This housing joins a robot's elbow to its forearm. It hangs 1.3 m out from a shoulder with little torque to spare. Datum: the forearm axis below the elbow axis; x rearward, y towards the upper arm, z up.

- Elbow axis: along y at z = 55. Gearbox seat at y = 110, body 340 mm, behind it an oil lid 332 mm across that reaches y = 55, 24 M12 on 392 mm. Motor at y = -110, spigot 180 mm, four M12 on 215 mm. A 40 mm shaft joins them.
- Forearm tube at x = -520: spigot 236 mm, 16 M10 on 276 mm.
- Motor plate at x = 392: M10 at y = ±96, z = ±58, ±130, ±200; 8 mm dowels at (-96, -25) and (96, 25).
- A 60 mm shaft on the forearm axis, in a 60 x 85 x 13 bearing at x = 303.
- Two belts between x = 327 and 389, reaching z = ±215. The set screws of their pulleys, at x = 341 and 375, are turned from the +y side.
- Cable bar on top, at x = -310 and z = 182: two M12 at y = 58 and 94.

4.12 kN acts at x = -1,565. Stay within y = ±165. 500 a year.

Every kilogram here costs shoulder torque, so the housing is aluminium A356, sand-cast round one core with 15 mm walls. The payload causes only about 5.3 MPa at x = -350 (4.12 kN x 1.215 m on a section modulus of 950 cm³). Stiffness and castability set the wall, not strength.

The section changes along the way: nearly round at the forearm, then taller and squarer towards the rear, where belts and three motors stand above one another. The rear mouth is 168 x 460 mm, so the belts fit through.

Metal is added where parts bolt on. The front flange is 40 mm thick and the rear one 32 mm. A web 26 mm thick carries the shaft's bearing, held by a circlip.

All seats are milled on the gantry, held by cast feet and ears that are cut off afterwards. The gearbox's 340 mm bore goes on to y = 52, 3 mm past the oil lid, which has 4 mm all round in it. If the bore ended at y = 72, just behind the gearbox, the lid would have only 1 mm all round in the raw 334 mm hole, less than a sand casting strays. A lug on top with an M16 thread takes a lifting eye.

The part in build123d (millimetres):

```python
"""Arm."""

import math
from bisect import bisect
from collections import namedtuple
from functools import cache
from itertools import accumulate
from types import SimpleNamespace as Sizes
from build123d import *

Holes = namedtuple("Holes", "face points d depth kind seat pitch", defaults=("clear", None, None))


def circle_of(pcd, count, first=0.5):
    """Evenly spaced places; the first lies that share of a step past +x."""
    return [polar(pcd / 2, 360 * (k + first) / count) for k in range(count)]


def polar(r, degrees):
    return r * math.cos(math.radians(degrees)), r * math.sin(math.radians(degrees))


def corners(x, y):
    return [(x, y), (-x, y), (-x, -y), (x, -y)]


def steps(start, *lengths):
    """A stepped outline from z = start; each step is (diameter, z of its end)."""
    ends = [start, *(z for _, z in lengths)]
    return [(d, z) for k, (d, _) in enumerate(lengths) for z in ends[k:k + 2]]


def facing(way, x=0, y=0, z=0):
    """The plane through a point that looks along an axis."""
    out = tuple((1 if way[0] == "+" else -1) * (way[1] == a) for a in "XYZ")
    return Plane((x, y, z), x_dir=(0, 1, 0) if way[1] == "X" else (1, 0, 0), z_dir=out)


def dowel_holes(face, points, dowel, play=0):
    return Holes(face, points, dowel[0] + play, dowel[1] / 2 + 1, "ream home")


def spring_dowel_holes(face, points, dowel, play=0):
    """Drilled holes for coiled spring dowels. These are about 0.5 over size when free: they grip both holes, and give where two patterns differ."""
    return Holes(face, points, dowel[0] + play, dowel[1] / 2 + 1, "blind")


ONE = [(0, 0)]
ELBOW_OFFSET = 55
STOCK = 3
DRAFT = 1.5
LEAD_IN = 0.5
DRILL_POINT = 0.3  # of its diameter, at 118 degrees
SLOPE = math.tan(math.radians(DRAFT))
TIGHT = 0.02
PITCH = {3: 0.5, 4: 0.7, 5: 0.8, 6: 1, 8: 1.25, 10: 1.5, 12: 1.75, 16: 2, 20: 2.5}
CLEAR = {3: 3.4, 4: 4.5, 5: 5.5, 6: 6.6, 8: 9, 10: 11, 12: 13.5, 16: 17.5, 20: 22}
SMALL_KEY = Sizes(w=6, h=6, length=16, sunk=3.5)  # DIN 6885 A
LARGE_KEY = Sizes(w=8, h=7, length=36, sunk=4)
MAIN_DOWEL = (16, 40)
DOWEL_PLAY = 0.15  # in the H12 holes of the reducers
PLATE_DOWEL = (8, 30)  # ISO 8734
WEB_CLIP = Sizes(groove=88.5, slot=3.15, t=3, width=7.2, lug=8.6, hole=3.5, gap=22)  # DIN 472 85 x 3
MAIN_MOTOR = Sizes(side=190, corner=54, length=255, flange=18, spigot=180, pcd=215, screw=12, hole=14, bore=30, deep=50, key=LARGE_KEY, power=40, signal=23, socket_z=-100, socket_x=125, socket_y=21)
WRIST_MOTOR = Sizes(side=160, corner=16, length=215, flange=12, spigot=130, pcd=165, screw=10, hole=12, bore=20, deep=36, key=SMALL_KEY, power=23, signal=23, socket_z=-150, socket_x=102, socket_y=21)
MAIN_MOTOR.stator, MAIN_MOTOR.rotor, MAIN_MOTOR.zones = 172, 120, ((-180, -22), (-221, -184), (-242, -224))
WRIST_MOTOR.stator, WRIST_MOTOR.rotor, WRIST_MOTOR.zones = 136, 79, ((-129, -34), (-172, -138), (-204, -189))
MAIN_MOTOR.contacts, WRIST_MOTOR.contacts = (1, 2, 3, 4, 5, 6), (1, 2, 6, 3, 4, 5)
CYCLO = Sizes(back=-35, flange=35, front=90, out=100, pins=52, pinion=12, planet=60, shift=0.4, planet_z=(-33, -17), bearing_z=(-15, 58), bearing_w=22, contact=40, disc_z=(10, 34), disc_w=22, pilot=6)
MAIN = Sizes(flange=580, body=420, bore=350, journal=300, out=320, pcd=510, screw=16, lid_pcd=390, module=2.5, throw=2.4, pin=12, crank=50, bolt=16, bolt_r=(132, 106))
ELBOW = Sizes(flange=430, body=340, bore=280, journal=240, out=256, pcd=392, screw=12, lid_pcd=314, module=2, throw=1.9, pin=10, crank=40, bolt=16, bolt_r=(104, 79))
for unit, spread in ((MAIN, 11.5), (ELBOW, 15)):
    unit.case_points = circle_of(unit.pcd, 24)
    unit.lid_points = circle_of(unit.lid_pcd, 8)
    unit.cranks = circle_of(unit.module * (CYCLO.pinion + CYCLO.planet), 3, 0)
    unit.bolt_points = [polar(r, post + turn) for post in (60, 180, 300) for r, turn in ((unit.bolt_r[0], -spread), (unit.bolt_r[0], 0), (unit.bolt_r[0], spread), (unit.bolt_r[1], 0))]
    unit.dowel_points = circle_of(2 * unit.bolt_r[0], 3, 0.25)
    unit.case_holes = [Holes(facing("+Z", z=CYCLO.flange), unit.case_points, CLEAR[unit.screw], CYCLO.flange), Holes(facing("-Z", z=CYCLO.back), unit.lid_points, 8, 20, "tap"),
                       spring_dowel_holes(facing("+Z", z=CYCLO.flange), circle_of(unit.pcd, 12), MAIN_DOWEL, DOWEL_PLAY)]
    unit.carrier_holes = [Holes(facing("+Z", z=CYCLO.out), unit.bolt_points, unit.bolt, 32, "tap"), spring_dowel_holes(facing("+Z", z=CYCLO.out), unit.dowel_points, MAIN_DOWEL, DOWEL_PLAY)]
MOTOR_POINTS = circle_of(MAIN_MOTOR.pcd, 4)
DUCT_DEPTH = 170
ARM = Sizes(front=-520, rear=392, wall=15, seat=110, web=(298, 324), bearing=303, plug_x=-250, plug_d=92, nose=152, nose_bore=224, mouth=(168, 460, 40), motor_relief=276, motor_seat=MAIN_MOTOR.spigot + 0.1)
ARM_ROWS = [(-505, -146, 146, -146, 146, 2), (-350, -151, 154, -134, 134, 2.4), (-200, -156, 174, -124, 124, 3), (-40, -160, 196, -122, 122, 3.8), (120, -174, 218, -120, 120, 4.6),
            (240, -204, 240, -118, 118, 5.4), (330, -244, 252, -115, 115, 6.4), (ARM.rear + STOCK, -262, 258, -113, 113, 7)]
ELBOW_DRUM = [(0, 32), (180, 32), (215, 66), (213, ARM.seat + STOCK), (0, ARM.seat + STOCK)]  # radius, y
ARM_LUG = Sizes(x=230, w=46, top=335)
ARM_PAD = Sizes(x=-310, w=64, y=(-40, 112), top=182)
TUBE_BEARING = (60, 85, 13)
NOSE_POINTS = circle_of(276, 16)
MOTOR_STEP, SLIDE_POINTS = 172, [(y, z) for y in (-96, 96) for z in (-42, 28)]
PLATE_POINTS = corners(96, 58) + [(side * y, side * (MOTOR_STEP + z)) for side in (-1, 1) for y, z in SLIDE_POINTS]
PLATE_DOWELS = [(-96, -25), (96, 25)]
PULLEY = Sizes(d=80.1, rim=87, w=28, cheek=3, teeth=32, groove=5.2, belt=20, back=2.4, hub=66, hub_length=20, screw=(5, 6))  # HTD 8M
BELT_X = (327, 361)  # front faces of the A4 and A5 pulleys
ARM_HOLES = Sizes(
    case=Holes(facing("+Y", 0, ARM.seat, ELBOW_OFFSET), ELBOW.case_points, 12, 28, "tap"),
    motor=Holes(facing("-Y", 0, -ARM.seat, ELBOW_OFFSET), MOTOR_POINTS, 12, 25, "tap"),
    nose=Holes(facing("-X", ARM.front), NOSE_POINTS, 10, 26, "tap"),
    plate=Holes(facing("+X", ARM.rear), PLATE_POINTS, 10, 23, "tap"),
    bar=Holes(facing("+Z", ARM_PAD.x, 0, ARM_PAD.top), [(0, 58), (0, 94)], 12, 24, "tap"),
    dowels=dowel_holes(facing("+X", ARM.rear), PLATE_DOWELS, PLATE_DOWEL, -TIGHT),
    access=Holes(facing("+Y", y=114), [(x + PULLEY.w / 2, 0) for x in BELT_X], 16, 37, "tap through", pitch=1.5),  # to the set screws of the pulleys
    lug=Holes(facing("+Z", ARM_LUG.x, 0, ARM_LUG.top), ONE, 16, 30, "tap"),
    web=Holes(facing("+X", ARM.web[1]), corners(20, 95) + corners(55, 75), 8, ARM.web[1] - ARM.web[0]))  # for the fixture's draw bolts


def spin(points, on=Plane.XY, mode=Mode.ADD):
    """Revolves an outline of (radius, height) about the normal of a plane."""
    with BuildSketch(Plane(on.origin, x_dir=on.x_dir, z_dir=-on.y_dir)) as outline:
        Polygon(*points, align=None)
    revolve(outline.sketch, Axis(on.origin, on.z_dir), mode=mode)


def disc(d, z0, z1, on=Plane.XY, mode=Mode.ADD, bore=0):
    spin([(bore / 2, z0), (d / 2, z0), (d / 2, z1), (bore / 2, z1)], on, mode)


def boss(d, z0, z1, on, mode=Mode.ADD):
    """A cast boss: d across at z1, and wider by its draft at z0."""
    spin([(0, z0), (d / 2 + abs(z1 - z0) * math.tan(math.radians(2 * DRAFT)), z0), (d / 2, z1), (0, z1)], on, mode)


def seat(d, depth, on, above=10):
    """A bored seat with a lead-in at its mouth."""
    spin([(0, -depth), (d / 2, -depth), (d / 2, -LEAD_IN), (d / 2 + LEAD_IN, 0), (d / 2 + LEAD_IN, above), (0, above)], on, Mode.SUBTRACT)


def pilot(h):
    """Diameter and depth of the drilled hole under a thread or reamed seat."""
    if h.kind in ("clear", "blind"):
        return h.d, h.depth
    if h.kind.startswith("ream"):
        return round(h.d) - 0.25, h.depth + 3 * (h.kind == "ream")
    pitch = h.pitch or PITCH[h.d]
    return h.d - pitch, {"tap": h.depth + 3 * pitch, "tap through": h.depth, "duct": DUCT_DEPTH}[h.kind]


def drill(holes):
    """Cuts sets of holes; threads are plain, at their major diameter."""
    cutters = []
    for h in holes:
        (core, deep), (wide, sunk) = pilot(h), h.seat or (h.d, 0)
        outline = steps(1 + 2 * (h.kind == "blind"), *[(wide, -sunk)] * bool(sunk), *[(h.d, -h.depth)] * bool(h.depth), *[(core, -deep)] * (deep > h.depth))
        tip = max(deep, sunk) + DRILL_POINT * core * (h.kind in ("blind", "ream home"))
        wire = Wire.make_polygon([(d / 2, 0, z) for d, z in [(0, outline[0][1]), *outline, (0, -tip)]])
        cutter = Solid.revolve(Face(wire), 360, Axis.Z)
        cutters += [cutter.moved(h.face.location * Pos(x, y)) for x, y in h.points]
    if cutters:
        add(cutters, mode=Mode.SUBTRACT)


def tangents(circles):
    """The straight stretches of a band laid anticlockwise round circles (x, y, r)."""
    lines = []
    for (x0, y0, r0), (x1, y1, r1) in zip(circles, circles[1:] + circles[:1]):
        turn = math.atan2(y1 - y0, x1 - x0) - math.acos((r0 - r1) / math.hypot(x1 - x0, y1 - y0))
        lines.append(((x0 + r0 * math.cos(turn), y0 + r0 * math.sin(turn)), (x1 + r1 * math.cos(turn), y1 + r1 * math.sin(turn))))
    return lines


def hull(circles, on=Plane.XY, grow=0):
    """The face inside such a band."""
    lines = [(Vector(a), Vector(b)) for a, b in tangents([(x, y, r + grow) for x, y, r in circles])]
    edges = [e for (a, b), (c, _) in zip(lines, lines[1:] + lines[:1]) for e in (Edge.make_line(a, b), Edge.make_tangent_arc(b, b - a, c))]
    return on * Face(Wire(edges))


def oblong(w, h, r, x=0, y=0):
    return [(x + u, y + v, r) for u, v in corners(w / 2 - r, h / 2 - r)]


def drafted(circles, on, z0, z1, mode=Mode.ADD, draft=DRAFT):
    """A cast or forged block with that outline at z1, wider by its draft at z0."""
    loft([hull(circles, on.offset(z0), abs(z1 - z0) * math.tan(math.radians(draft))), hull(circles, on.offset(z1))], ruled=True, mode=mode)


def half_section(place, a0, a1, depth, fullness, slope, count=16):
    """Half an outline from a1 to a0 on the parting, depth(a) deep. Fullness 2 is an ellipse, 6 nearly square; the sides lean in by slope."""
    middle, half = (a0 + a1) / 2, (a1 - a0) / 2
    lean = min(slope * abs(depth(middle)), 0.5 * half)
    fine = []
    for k in range(401):
        turn, power = k * math.pi / 400, 2 / fullness[k < 200]
        rise = math.sin(turn) ** power if 0 < k < 400 else 0
        a = middle + (half - lean * rise) * math.copysign(abs(math.cos(turn)) ** power, math.cos(turn))
        fine.append(place(a, depth(a) * rise))
    run = [0, *accumulate((q - p).length for p, q in zip(fine, fine[1:]))]
    spots = [(bisect(run, s := run[-1] * k / count) - 1, s) for k in range(1, count)]
    points = [fine[0], *(fine[i] + (fine[i + 1] - fine[i]) * ((s - run[i]) / (run[i + 1] - run[i])) for i, s in spots), fine[-1]]
    ways = [(place(-lean, way * depth(middle)) - place(0, 0)).normalized() * (run[-1] / count) for way in (1, -1)]
    return Edge.make_spline(points, ways, parameters=list(range(count + 1)), scale=False)


def even(rows, count):
    """Rows at even steps, on curves that pass through the given ones and never overshoot them."""
    gaps = [math.hypot(b[0] - a[0], max(abs(v - u) for u, v in zip(a[1:5], b[1:5]))) for a, b in zip(rows, rows[1:])]
    rates = [[(v - u) / h for u, v in zip(a, b)] for a, b, h in zip(rows, rows[1:], gaps)]
    slopes = [rates[0], *([2 * p * q / (p + q) if p * q > 0 else 0 for p, q in zip(a, b)] for a, b in zip(rates, rates[1:])), rates[-1]]
    out = []
    for i in range(count):
        s, k = i * sum(gaps) / (count - 1), 0
        while k < len(gaps) - 1 and s > gaps[k]:
            s, k = s - gaps[k], k + 1
        t, h = s / gaps[k], gaps[k]
        out.append([(1 + 2 * t) * (1 - t) ** 2 * a + t * (1 - t) ** 2 * h * p + t * t * (3 - 2 * t) * b + t * t * (t - 1) * h * q for a, b, p, q in zip(rows[k], rows[k + 1], slopes[k], slopes[k + 1])])
    return out


def sculpt(rows, section, count=28):
    """A smooth solid through rows; where its outline runs steeply across them, the sections lean more, to keep the draft."""
    rows = even(rows, count)
    near = [(rows[max(k - 1, 0)], rows[min(k + 1, count - 1)]) for k in range(count)]
    steep = [min(math.hypot(1, max(abs(b[1] - a[1]), abs(b[2] - a[2])) / (b[0] - a[0])), 2.2) for a, b in near]
    return Solid.make_loft([section(*row, SLOPE * s) for row, s in zip(rows, steep)])


def beam_section(x, z0, z1, y0, y1, fullness, slope):
    return Wire([half_section(lambda z, y: Vector(x, (y0 + y1) / 2 + y, z), z0, z1, lambda z: side * (y1 - y0) / 2, (fullness, fullness), slope) for side in (-1, 1)])


ELBOW_AXIS, FOREARM_AXIS = facing("+Y", z=ELBOW_OFFSET), facing("+X")
ARM_PLUG_SEAT = facing("-Y", ARM.plug_x, -133)


@cache
def arm_skin():
    with BuildPart() as skin:
        add(sculpt(ARM_ROWS, beam_section, 20))
        spin([(0, ARM.front - STOCK), (ARM.nose, ARM.front - STOCK), (ARM.nose, ARM.front + 30), (ARM.nose - 24, ARM.front + 54), (0, ARM.front + 54)], FOREARM_AXIS)
        spin(ELBOW_DRUM, ELBOW_AXIS)
        boss(ARM.plug_d + 20, -25, 0, ARM_PLUG_SEAT)
        for y in ARM_PAD.y:
            drafted(oblong(ARM_PAD.w, 100, 4), facing("+Y", ARM_PAD.x, 0, ARM_PAD.top + STOCK - 50), 0, y)
        for y in (-ARM_LUG.w / 2, ARM_LUG.w / 2):
            drafted(oblong(ARM_LUG.w, 120, 4), facing("+Y", ARM_LUG.x, 0, ARM_LUG.top + STOCK - 60), 0, y)
    return skin.part


@cache
def arm_room():
    wall = ARM.wall
    with BuildPart() as room:
        add(sculpt([(x, z0 + wall + 2, z1 - wall, y0 + wall, y1 - wall, n) for x, z0, z1, y0, y1, n in ARM_ROWS], beam_section, 16))
        for x0, x1 in ((ARM.front, ARM.front + 40), ARM.web, (ARM.rear - 32, ARM.rear + 10)):  # nose flange, bearing web, rear flange
            disc(700, x0, x1, FOREARM_AXIS, Mode.SUBTRACT)
        spin([(0, -38), (ELBOW.flange / 2 - 5, -38), (ELBOW.flange / 2 + 20, -6), (ELBOW.flange / 2 + 20, 30), (0, 30)], ARM_HOLES.case.face, Mode.SUBTRACT)
        disc(ARM.motor_relief + 30, -200, 34 - ARM.seat, ELBOW_AXIS, Mode.SUBTRACT)
        disc(ELBOW.body - 2 * STOCK, 48, 160, ELBOW_AXIS)
        disc(MAIN_MOTOR.spigot - 20, -160, 0, ELBOW_AXIS)
        disc(ARM.nose_bore, ARM.front - 20, ARM.front + 50, FOREARM_AXIS)
        disc(TUBE_BEARING[1] - 8, ARM.web[0] - 5, ARM.web[1] + 5, FOREARM_AXIS)
        extrude(hull(oblong(*ARM.mouth), FOREARM_AXIS.offset(ARM.rear - 34)), 55)
        disc(ARM.plug_d, -50, 10, ARM_PLUG_SEAT)
    return room.part


with BuildPart() as arm:
    add(arm_skin())
    add(arm_room(), mode=Mode.SUBTRACT)
    for holes, d in ((ARM_HOLES.nose, 320), (ARM_HOLES.plate, 600), (ARM_HOLES.case, ELBOW.flange + 6), (ARM_HOLES.motor, ARM.motor_relief), (ARM_HOLES.lug, 80)):
        disc(d, 0, 30, holes.face, Mode.SUBTRACT)
    extrude(hull(oblong(ARM_PAD.w + 16, 260, 10), ARM_HOLES.bar.face), 10, mode=Mode.SUBTRACT)
    seat(ELBOW.body, 58, ARM_HOLES.case.face)  # goes on past the gearbox's oil lid
    seat(ARM.motor_seat, 6, ARM_HOLES.motor.face)
    seat(236, 8, ARM_HOLES.nose.face)
    seat(TUBE_BEARING[1] - TIGHT, ARM.web[1] - ARM.bearing, FOREARM_AXIS.offset(ARM.web[1]))
    disc(WEB_CLIP.groove, 0, WEB_CLIP.slot, FOREARM_AXIS.offset(ARM.bearing + TUBE_BEARING[2]), Mode.SUBTRACT)
    drill([ARM_HOLES.case, ARM_HOLES.motor, ARM_HOLES.nose, ARM_HOLES.plate, ARM_HOLES.bar, ARM_HOLES.dowels, ARM_HOLES.access, ARM_HOLES.lug, ARM_HOLES.web])

result = arm.part
```
